Four of these number wheels set the code of an outdoor padlock, so 400,000 are needed a year. Each turns by thumb in a pocket of 11.4 mm radius and, at the axis, 4.6 mm height, whose floor there is the datum, with recesses of 8.5 mm radius going 0.3 mm further down and up; toward the front and back, the pocket's floor and ceiling close in by 1° each and those of the recesses by 0.5°; it runs on an 8 mm sleeve with one fin, 1.6 mm wide and reaching 7 mm from the axis, which lies between 0.3 and 4.5 mm. Wheel and sleeve must turn together in any of ten positions while the fin is down or raised by 3.1 mm, and come apart when it is raised by 4.9 mm; a spring nose of 1.5 mm radius presses on the rim with about 2 N and has to hold each digit with a click, and no feeler pushed in from the front should reach the fin.

Everything on this wheel can be drawn along its axis, so it is a zinc die casting, nickel plated against salt air and wear. The rim is 21.8 mm across and 4 mm high, 0.5 mm clear of the pocket's wall.

Ten flutes with 35° flanks serve the thumb and the spring nose. Their roots are rounded to 1.2 mm, less than the nose's 1.5, so the nose sits on both flanks and centres the wheel. It lifts about 0.8 mm from one flute to the next.

Ten teeth in the bore run on the sleeve and take the fin between them. They are only 1.4 mm high, at the top. The lowered fin overlaps them by 1.2 mm, the fin raised by 3.1 mm by 1.3 mm, and at 4.9 mm it is 0.5 mm clear. Shields 0.4 mm high, above and below, run in the pocket's recesses and bar the way to a feeler. The pocket's draft lets the wheel shift only 0.12 mm up or down before its rim touches (0.3 − 10.5 tan 1°), and sets each shield 0.25 mm deep in its recess at the front (0.1 + 8.5 tan 1°), so 0.13 mm always stays inside. In line with the fin's tip, 7 mm to either side, 0.07 mm stays while the wheel is level, and only 0.02 mm when it is tilted as far as the pocket allows. Ticks 0.3 mm deep mark the ten positions, with a long one at zero; numerals must still be added.

CAD program (FreeCAD, mm):

```python
"""Wheel. z = 0 is the rim's underside, 0.3 mm above the pocket's floor at the axis."""

from math import cos, radians, sin, tan

import FreeCAD as App
import Part
from FreeCAD import Vector

DRAFT = 0.5
DIGITS = 10
WHEEL_W = 4
RIM_R, FLUTE_W, FLUTE_FLANK, FLUTE_R, BEVEL = 10.9, 3, 35, 1.2, 0.4  # a flute's width is measured at the rim, between sharp edges
TICK_W = 0.6
TICK_L = 1.4
TICK_DEEP = 0.3
SHIELD_R = 8
SHIELD_H = 0.4
TEETH_H = 1.4
TOOTH_TIP = 0.6
TOOTH_ROOT = 1.6
SLEEVE_D = 8
FIN_L = 6.2
FIN_W = 1.6
FIT = 0.1
ROOM = 0.3
STEP = 360 / DIGITS
FIN_H = WHEEL_W + SHIELD_H
FLUTE_APEX = (RIM_R**2 - FLUTE_W**2 / 4) ** 0.5 - FLUTE_W / 2 * tan(radians(FLUTE_FLANK))
ORIGIN, Z = Vector(0, 0, 0), Vector(0, 0, 1)


def turned(*profile):
    """A round solid about z, from its (radius, z) corners."""
    corners = [(0, profile[0][1]), *profile, (0, profile[-1][1]), (0, profile[0][1])]
    face = Part.Face(Part.makePolygon([Vector(r, 0, z) for r, z in corners]))
    return face.revolve(ORIGIN, Z, 360)


rim, lean = RIM_R - BEVEL, WHEEL_W * tan(radians(DRAFT))
bore, room = SLEEVE_D / 2 + FIT, FIN_L + FIN_W / 2 + ROOM

# the shields below and on top run in recesses of the body and keep a feeler from the fin
wheel = turned((SHIELD_R, -SHIELD_H), (SHIELD_R + FIT, 0), (rim, 0), (RIM_R, BEVEL),
               (RIM_R - lean, WHEEL_W - BEVEL), (rim, WHEEL_W), (SHIELD_R + FIT, WHEEL_W), (SHIELD_R, FIN_H))
wheel = wheel.rotated(ORIGIN, Z, STEP / 2)  # the rim's seam falls in a flute

# flutes between the digits, for the thumb and the detent
flank = radians(FLUTE_FLANK)
flute_end = FLUTE_APEX + 2 * tan(flank)
flute_centre = FLUTE_APEX + FLUTE_R / cos(flank)


def flute_profile(r, z):
    """A flute's outline at height z, with radius r at its bottom."""
    x, y = flute_centre - r * cos(flank), r * sin(flank)
    half = (flute_end - flute_centre + r / cos(flank)) / tan(flank)
    a, b = Vector(x, -y, z), Vector(x, y, z)
    c, d = Vector(flute_end, half, z), Vector(flute_end, -half, z)
    return Part.Wire([
        Part.Arc(a, Vector(flute_centre - r, 0, z), b).toShape(),
        Part.LineSegment(b, c).toShape(),
        Part.LineSegment(c, d).toShape(),
        Part.LineSegment(d, a).toShape(),
    ])


flute = Part.makeLoft([flute_profile(FLUTE_R - lean, 0), flute_profile(FLUTE_R, WHEEL_W)], True, True)
for i in range(DIGITS):
    wheel = wheel.cut(flute.rotated(ORIGIN, Z, (i + 0.5) * STEP))

tick = Part.makeBox(2 * TICK_DEEP, TICK_W, TICK_L, Vector(RIM_R - TICK_DEEP, -TICK_W / 2, WHEEL_W - TICK_L))
for i in range(DIGITS):
    wheel = wheel.cut(tick.rotated(ORIGIN, Z, i * STEP))

# the long tick of the zero
zero = Part.makeBox(2 * TICK_DEEP, TICK_W, WHEEL_W, Vector(-RIM_R - TICK_DEEP, -TICK_W / 2, 0))
wheel = wheel.cut(zero)

# ten teeth run on the sleeve and take its fin between them
tooth = Part.Face(Part.makePolygon([
    Vector(bore - FIT, -TOOTH_TIP / 2, 0),
    Vector(room, -TOOTH_ROOT / 2, 0),
    Vector(room + FIT, 0, 0),
    Vector(room, TOOTH_ROOT / 2, 0),
    Vector(bore - FIT, TOOTH_TIP / 2, 0),
    Vector(bore - FIT, -TOOTH_TIP / 2, 0),
])).extrude(Vector(0, 0, FIN_H))
gaps = Part.makeCylinder(room, FIN_H)
for i in range(DIGITS):
    gaps = gaps.cut(tooth.rotated(ORIGIN, Z, i * STEP))
wheel = wheel.cut(gaps).cut(Part.makeCylinder(bore, FIN_H))

wheel = wheel.cut(turned((room + FIT, -SHIELD_H), (room, FIN_H - TEETH_H)))  # room for the fin from below

result = wheel.removeSplitter()
Part.show(result)
```
